This short arm carries a dispensing lance beside its post on a robot's tool face. Datum: the joint with the post, z square to it, y toward the lance.

The post's face is 50 mm wide in x and reaches from y = −29 to +29. It has two M8 threads at y = −15 and 5. The lance's clamp bolts to the arm's far end at y = 68, centred on z = 22.5, by four M6 threads at x = ±16 and 12 mm above and below that centre. The clamp's face is 55 mm wide and 52 mm high, and its other side must stay free for the lance, so screws can come only through the arm.

Lance, valve and clamp weigh about 2.5 kg, centred near y = 110. Screw heads should not catch the hose. 1,500 a year.

At rest the lance loads the joint with 2.5 × 9.81 × 0.11 = 2.7 N m, so a plain block is strong enough, and the work lies in the screws. It is sawn from aluminium flat bar, 50 mm wide and 45 mm high, and cut to 97 mm. That runs from the post's rear edge to the clamp.

The four M6 screws must enter from the rear end. They sit in counterbores 59 mm deep, which leaves 38 mm of metal under the heads; M6 × 50 screws then reach 12 mm into the clamp.

The two M8 screws come from above, sunk 25 mm, with 20 mm under their heads. They lie on the centre line, between the long counterbores, and 2.5 mm of metal stays between the two sets. Every head ends up below the surface, where no hose can catch.

CAD program (CadQuery, mm):

```python
"""Tool arm."""

import cadquery as cq

CLEARANCE = {3: 3.4, 4: 4.5, 5: 5.5, 6: 6.6, 8: 9, 10: 11, 12: 13.5, 16: 17.5, 20: 22}  # ISO 273, medium
HEADS = {3: (5.5, 2.5), 4: (7, 3), 5: (8.5, 4), 6: (10, 5), 8: (13, 6), 10: (16, 8), 12: (18, 10), 16: (24, 14), 20: (30, 17)}  # ISO 4762: head, key

POST_SIDE = 50
KNEE_SCREWS = ((0, -15), (0, 5))
TOOL_ARM_SPAN, TOOL_ARM_HEIGHT = (-29, 68), 45
CLAMP_SCREWS, CLAMP_GRIP = tuple((x, y) for x in (-16, 16) for y in (-12, 12)), 38  # they hold the clamp to the arm's end

TOOL_ARM_LENGTH = TOOL_ARM_SPAN[1] - TOOL_ARM_SPAN[0]

arm = (
    cq.Workplane("XY", origin=(0, TOOL_ARM_SPAN[0], 0))
    .box(POST_SIDE, TOOL_ARM_LENGTH, TOOL_ARM_HEIGHT, centered=(True, False, False))
    .faces(">Z")
    .workplane(origin=(0, 0, 0))
    .pushPoints(KNEE_SCREWS)
    .cboreHole(CLEARANCE[8], HEADS[8][0] + 2, TOOL_ARM_HEIGHT - 20)
    .faces("<Y")
    .workplane(origin=(0, 0, TOOL_ARM_HEIGHT / 2))
    .pushPoints(CLAMP_SCREWS)
    .cboreHole(CLEARANCE[6], HEADS[6][0] + 2, TOOL_ARM_LENGTH - CLAMP_GRIP)
)

result = arm
```
